- Carries a rover's battery and power electronics, about 2.6 kg, over bumps of 3 g; dusty, sometimes damp.
- Datum: centreline x = 0; y runs back from the front posts' front faces.
- Rests on cross rails (y 20–40, 440–460), with M5 nuts at x ±25, y 30 and 450, and on side rails at |x| 106–146.
- Obstacles: gussets on the cross rails from |x| 42; axle blocks at |x| 106–146, y 58–102 and 318–362.
- Heat plates: M5 at x ±116, y 134 and 286.
- Battery, 90 x 135 mm, centred at y 250; 20 mm straps pass beneath it at y 215 and 285.
- 2.9 mm tapping screws (x; y): ±80; 68, 90. ±27; 400. ±62; 358, 412. ±49; 136. ±17; 436. ±20; 172.3, 327.7. ±59.5 and ±98.5; 114.5, 178, 242, 305.5.
- One a year.

Thirty-four small screws have to bite straight into this floor, and it should insulate. Plywood does both, and 9 mm gives a 2.9 mm screw enough thread. Between the side rails the span is 212 mm. 2.6 kg at 3 g is 76 N, or 4 N m, which gives 1.5 MPa over a 200 mm width.

The outline follows the obstacles. Tongues 80 mm wide pass between the gussets to the cross rails. Behind them the floor is 208 mm wide, 2 mm clear of each axle block. Between the blocks, from y 110 to 310, wings reach out to x ±143 and rest on the side rails under the heat plates.

Four slots, 7 x 24 mm, let the straps through close beside the battery. A laser cuts outline and slots. The screw holes are drilled, 2.1 mm for the tapping screws and 5.5 mm for M5, and varnish keeps out the damp.

The part in build123d (millimetres):

```python
"""Floor."""

from build123d import *

CLEAR = {2.2: 2.6, 2.9: 3.2, 3: 3.4, 4: 4.5, 5: 5.5}  # clearance holes
BAR = 20
HALF = BAR / 2
POST_Y = (10, 470)
CROSS_Y, CROSS_L = (POST_Y[0] + BAR, POST_Y[1] - BAR), 292
LONG_X = (CROSS_L / 2 - BAR - HALF, CROSS_L / 2 - HALF)
PLY, PILOT = 9, 2.1
PLY_X, FLOOR_X, FLOOR_TONGUE, FLOOR_WING = 143, 104, 40, (110, 310)
FLOOR_BOLTS = [(x, y) for x in (-25, 25) for y in CROSS_Y]
HEAT_Y = 210
HEAT_BOLT_Y = 76
BATTERY, BATTERY_Y = (90, 135, 60), 250
STRAP_W = 20
STRAP_Y = (BATTERY_Y - 35, BATTERY_Y + 35)
CHOCK_HOLES = [(-20, 10), (20, 10)]
CHOCK_Y = BATTERY[1] / 2 + 0.2
CONVERTER_Y = 79
CONVERTER_HOLES = [(x, y) for x in (-80, 80) for y in (-11, 11)]
CONTACTOR_Y, CONTACTOR_HOLES = 400, [(-27, 0), (27, 0)]
STUD_BLOCK_X, STUD_BLOCK_Y, STUD_BLOCK_HOLES = 62, 385, [(0, -27), (0, 27)]
CHOPPER_Y = 136
CHOPPER_HOLES = [(-49, 0), (49, 0)]
PRECHARGE_Y, PRECHARGE_HOLES = 436, [(-17, 0), (17, 0)]
BRAKE_X, BRAKE_BOARD = 79, (200, 48)
BRAKE_HOLES = [(u * x, v * (BRAKE_BOARD[1] / 2 - 4.5)) for x in (32, BRAKE_BOARD[0] / 2 - 4.5) for u in (-1, 1) for v in (-1, 1)]


def rod(d, start, end, mode=Mode.ADD):
    """A cylinder from one point to another."""
    way = Vector(end) - Vector(start)
    with Locations(Plane(Vector(start), z_dir=way)):
        Cylinder(d / 2, way.length, align=(Align.CENTER, Align.CENTER, Align.MIN), mode=mode)


def hole(d, start, end):
    rod(d, start, end, Mode.SUBTRACT)


def both(size):
    return -size, size


def mirrored(half):
    """A whole outline from its right half."""
    return [*half, *((-c[0], *c[1:]) for c in reversed(half) if c[0])]


def outline(corners, plane=Plane.XY):
    """A sketch through corners (u, v) or (u, v, radius)."""
    points = [c[:2] for c in corners]
    if sum(a[0] * b[1] - a[1] * b[0] for a, b in zip(points, points[1:] + points[:1])) < 0:
        points.reverse()
    with BuildSketch(plane) as sketch:
        Polygon(*points, align=None)
        for u, v, radius in (c for c in corners if len(c) == 3):
            fillet(sketch.vertices().sort_by_distance((u, v, 0))[0], radius)
    return sketch.sketch


def slab(corners, axis, span, mode=Mode.ADD):
    """An outline extruded between two values along x (corners y, z), y (corners x, z) or z (corners x, y)."""
    plane = {"x": Plane.YZ.offset(min(span)), "y": Plane.XZ.offset(-max(span)), "z": Plane.XY.offset(min(span))}[axis]
    extrude(outline(corners, plane), amount=abs(span[1] - span[0]), dir=plane.z_dir, mode=mode)


def oblong(u, v, radius):
    """The corners of a rounded rectangle."""
    return [(u[0], v[0], radius), (u[1], v[0], radius), (u[1], v[1], radius), (u[0], v[1], radius)]


def shifted(points, by):
    return [(x + by[0], y + by[1]) for x, y in points]


def sheet(corners, thick, holes=(), windows=()):
    """A flat piece on z = 0 with round holes (x, y, d) and other openings."""
    with BuildPart() as piece:
        slab(corners, "z", (0, thick))
        for x, y, d in holes:
            hole(d, (x, y, 0), (x, y, thick))
        for window in windows:
            slab(window, "z", (0, thick), Mode.SUBTRACT)
    return piece.part


HEAT_BOLTS = [(side * LONG_X[0], HEAT_Y + y) for side in (-1, 1) for y in both(HEAT_BOLT_Y)]
FLOOR_FIXINGS = {
    "chocks": [(x, BATTERY_Y + side * (CHOCK_Y + y)) for side in both(1) for x, y in CHOCK_HOLES],
    "converter": shifted(CONVERTER_HOLES, (0, CONVERTER_Y)),
    "contactor": shifted(CONTACTOR_HOLES, (0, CONTACTOR_Y)),
    "blocks": [p for x in both(STUD_BLOCK_X) for p in shifted(STUD_BLOCK_HOLES, (x, STUD_BLOCK_Y))],
    "chopper": shifted(CHOPPER_HOLES, (0, CHOPPER_Y)),
    "precharge": shifted(PRECHARGE_HOLES, (0, PRECHARGE_Y)),
    "brakes": [(side * BRAKE_X - y, HEAT_Y + x) for side in both(1) for x, y in BRAKE_HOLES],
}
FLOOR_DRILLED = [*((x, y, CLEAR[5]) for x, y in FLOOR_BOLTS + HEAT_BOLTS), *((x, y, PILOT) for spots in FLOOR_FIXINGS.values() for x, y in spots)]

front, rear = CROSS_Y[0] - HALF, CROSS_Y[1] + HALF
near, far = front + BAR + 2, rear - BAR - 2
half = [(FLOOR_TONGUE, front, 2), (FLOOR_TONGUE, near, 2), (FLOOR_X, near, 2), (FLOOR_X, FLOOR_WING[0], 2), (PLY_X, FLOOR_WING[0], 2),
        (PLY_X, FLOOR_WING[1], 2), (FLOOR_X, FLOOR_WING[1], 2), (FLOOR_X, far, 2), (FLOOR_TONGUE, far, 2), (FLOOR_TONGUE, rear, 2)]
slots = [oblong((side * BATTERY[0] / 2, side * (BATTERY[0] / 2 + 7)), (y - STRAP_W / 2 - 2, y + STRAP_W / 2 + 2), 1) for side in both(1) for y in STRAP_Y]

result = sheet(mirrored(half), PLY, FLOOR_DRILLED, slots)
```
